Fifteen loose signal wires lie over the back of a motor's encoder, where a spindle turns in the middle of the circuit board. The cap keeps the two apart. Datum: the board's rear face and the axis; x right, y up, seen from behind.

- Board: 46.4 mm across, 1.6 thick. The encoder's body under it is 45 mm across.
- Spindle: 14 mm across, standing 5.9 mm out of the board.
- Board connector: 22 mm wide about x = 0 and 4.2 high; everything below y = −11.4 stays open, so the plug can be changed with the cap on.
- Two lamp wires pass the board's edge near 70° and cross the board up to 4 mm high.
- The cap may be up to 9.5 mm high and 60 mm across.
- It comes off without tools when the encoder is timed.
- Flame-retardant, for a warm motor; 20,000 a year.

Without tools means a snap fit, and polycarbonate bends well enough for that. The V0 grade meets the flame demand.

A lid 1.2 mm thick and 51 mm across carries the wires, 8 mm above the board. It is cut off straight at y = −10.8 to leave the connector free. Under it an 18.4 mm tube stands on the board and shuts the spindle in, with about 0.9 mm of air round it.

Three legs, at 90°, 195° and 345°, hook under the board's edge and stay clear of the lamp wires. The board overhangs the body by 0.7 mm, so the barbs reach in 0.5 mm. Snapping on bends an 8.5 mm leg by that much: 1.5 x 1.2 x 0.5 / 8.5² = 1.2 % strain, which polycarbonate stands.

Windows in the lid above the barbs let the mould's steel reach them, so a plain two-plate tool does without slides.

Three things rest on a few tenths of a millimetre:

- The lid's straight edge passes close to the windows of the two lower legs. At y = −9.8 it would leave them a web of under 0.2 mm, too thin to mould or to hold a leg. At y = −10.8 the web is about 1.2 mm, and 0.6 mm stays free to the connector.
- At the barbs, the legs' inner faces stand 23.2 mm from the axis, so they touch the board's edge. The lower two stand only 15° below the horizontal: with 0.1 mm of play the cap could slip up by 0.1 / sin 15° = 0.39 mm, which would leave the top barb 0.11 mm of hook. A board 0.1 mm small across still leaves it 0.5 − 0.05 − 0.05 / sin 15° = 0.26 mm, and one 0.1 mm large bends the legs by 0.05 mm.
- Two posts at the straight edge, at x = ±9, keep the cap from turning on the round board. Without them a turn of about 10° would bring the top leg to the lamp wires and the lid's edge over the connector. They are 2 mm wide and 1.2 thick at the root, and reach down to 2 mm above the board. They stand out from the edge by 0.45 mm at the root, which their draft brings to 0.4 mm, or y = −11.2, at the connector's top. The connector's side stops them within about 1.2°, and the lid's edge comes no lower than y = −11.3.

The model, in build123d:

```python
"""Encoder cap. Its tube stands on the board (z = 0) and shuts the turning hub in; the signal cores lie on its lid."""

from math import radians, tan
from build123d import *

BOARD_T = 1.6
ENCODER_BOARD_D = 46.4
CAP_D, CAP_H, CAP_T, CAP_FLAT, CAP_TUBE_D = 51, 8, 1.2, 10.8, 18.4  # the flat leaves the signal plug free
POST, POST_X, POST_OUT, POST_END = (2, 1.2), 9, 0.45, 2  # two posts meet the connector's side, which keeps the cap from turning
CAP_LEG_W, CAP_LEG_ANGLES, BARB, BARB_L, BARB_PLAY, SHUT_OFF = 6, (90, 195, 345), 0.5, 1.8, 0.1, 3.5


def circles(part, *rims):
    """The round edges at these (radius, z)."""
    return [e for e in part.edges().filter_by(GeomType.CIRCLE) if e.is_closed and any(abs(e.radius - r) < 0.8 and abs(e.arc_center.Z - z) < 0.01 for r, z in rims)]


BARB_Z, LEG_R = -BOARD_T - BARB_PLAY, ENCODER_BOARD_D / 2  # no play across the board, or the cap slips up off its top barb
BARB_TIP, LEG_LEAN = ENCODER_BOARD_D / 2 - BARB, tan(radians(SHUT_OFF))


def cap_leg():
    """On +x; it leans in toward its barb, which hooks under the board's edge."""
    root, tip = CAP_H - CAP_T, BARB_Z - BARB_L
    lean = (root - BARB_Z) * LEG_LEAN
    with BuildPart() as leg:
        with BuildSketch(Plane.XZ):
            Polygon((LEG_R + lean, root), (LEG_R, BARB_Z), (BARB_TIP, BARB_Z), (BARB_TIP + 0.02, BARB_Z - 0.4), (LEG_R, tip), (LEG_R + CAP_T - 0.05, tip),
                    (LEG_R + CAP_T + lean, root), align=None)
        extrude(amount=CAP_LEG_W, both=True)
        with BuildSketch(Plane.XY.offset(root)):
            Rectangle(2 * CAP_D, CAP_LEG_W)
        extrude(amount=tip - root, taper=1, mode=Mode.INTERSECT)
    return leg.part


def barb_windows():
    """The mould's steel reaches down through these to the barbs."""
    with BuildPart() as window:
        for z in (BARB_Z, CAP_H):
            grow = (z - BARB_Z) * LEG_LEAN
            with BuildSketch(Plane.XY.offset(z)):
                with Locations((LEG_R + grow, 0)):
                    Rectangle(LEG_R - BARB_TIP + 0.6 + 2 * grow, CAP_LEG_W + 2 * grow, align=(Align.MAX, Align.CENTER))
        loft()
    return [Rot(0, 0, a) * window.part for a in CAP_LEG_ANGLES]


leg, windows = cap_leg(), barb_windows()
with BuildPart() as cap:
    with BuildSketch(Plane.XY.offset(CAP_H)) as lid:
        Circle(CAP_D / 2)
        with Locations((0, -CAP_FLAT)):
            Rectangle(CAP_D, CAP_D, align=(Align.CENTER, Align.MAX), mode=Mode.SUBTRACT)
        fillet(lid.vertices().group_by(Axis.Y)[0], 1)
    extrude(amount=-CAP_T)
    fillet(cap.edges().group_by(Axis.Z)[-1], 0.4)
    with BuildSketch(Plane.XY.offset(CAP_H - CAP_T)):
        Circle(CAP_TUBE_D / 2)
        Circle(CAP_TUBE_D / 2 - CAP_T - 0.1, mode=Mode.SUBTRACT)
    extrude(amount=CAP_T - CAP_H, taper=1)
    fillet(circles(cap, (CAP_TUBE_D / 2 - CAP_T / 2, CAP_H - CAP_T)), 0.4)
    with BuildSketch(Plane.XY.offset(CAP_H - CAP_T / 2)):  # the posts, rooted in the lid's edge
        with Locations((POST_X, -CAP_FLAT - POST_OUT), (-POST_X, -CAP_FLAT - POST_OUT)):
            Rectangle(*POST, align=(Align.CENTER, Align.MIN))
    extrude(amount=POST_END - CAP_H + CAP_T / 2, taper=1)
    add(windows, mode=Mode.SUBTRACT)
    with Locations(*[Rot(0, 0, a) for a in CAP_LEG_ANGLES]):
        add(leg)

result = cap.part
```
